For travel, a spraying boom lies in a cradle, and this bracket is what touches the cradle's rubber pads. The boom is a box 300 mm wide with 12 mm side plates; a hose cover on its flank reaches 235 mm from the centre line, only 10 mm above the box's underside, while the cradle's ears start 155 mm from the centre line and rise 40 mm above the pads, upright for the first 10 mm and then leaning out at 45 degrees. It bears 17 kN at rest and twice that on rough ground, on pads 20 mm long. The same bracket, turned over on top of the boom, braces a mouth ring that stands 93 mm above the box, so 80 are needed a year.

Laid straight on the pads, the boom would bring its hose cover down onto the ears. The bracket has to lift it by more than 30 mm and stay below the ring's 93 mm.

I fold a U from 12 mm S355, 85 mm deep and 150 mm long. The cover then rides 95 mm above the pads, 55 mm clear of the ears. The U is 300 mm wide outside, so its legs stand directly under the boom's side plates and are as thick as they are. The load goes into the sides and doesn't dent the bottom plate. The U's corners are rounded to 38 mm outside and the ears lean away from them, so the boom has 17 mm of play on each side; the ears' slopes guide it as it comes down.

The bends have a 26 mm inside radius, about twice the thickness. The length leaves some 65 mm of flat on each side of the pads, for a boom that doesn't land in quite the same place. Both legs are welded on.

The model, in FreeCAD:

```python
"""Boom shoe."""

import FreeCAD as App
import Part
from FreeCAD import Vector

BOOM_HALF = 150
BOOM_T = 12
BOOM_LOW = 350
SHOE_X, SHOE_DEPTH = (3530, 3680), 85  # under the boom: it keeps the hose cover above the rest's ears


def round_bends(shape, z, r):
    """Round the edges along x at height z."""
    edges = [
        e for e in shape.Edges
        if e.BoundBox.XLength > 1 and abs(e.BoundBox.ZMin - z) < 1e-3 and abs(e.BoundBox.ZMax - z) < 1e-3
    ]
    return shape.makeFillet(r, edges)


def make_boom_shoe():
    """The stowed boom lies on it, between the ears of the rest.

    Drawn from the boom's pivot, x outward and z up: the box's underside is at z = 350.
    """
    low = BOOM_LOW - SHOE_DEPTH
    inner = BOOM_HALF - BOOM_T
    r = 26  # the inside radius
    points = [
        (-BOOM_HALF, BOOM_LOW),
        (-BOOM_HALF, low),
        (BOOM_HALF, low),
        (BOOM_HALF, BOOM_LOW),
        (inner, BOOM_LOW),
        (inner, low + BOOM_T),
        (-inner, low + BOOM_T),
        (-inner, BOOM_LOW),
    ]
    corners = [Vector(SHOE_X[0], y, z) for y, z in points]
    section = Part.Face(Part.makePolygon(corners + corners[:1]))
    piece = section.extrude(Vector(SHOE_X[1] - SHOE_X[0], 0, 0))
    piece = round_bends(piece, low + BOOM_T, r)
    return round_bends(piece, low, r + BOOM_T)


result = make_boom_shoe()
Part.show(result)
```
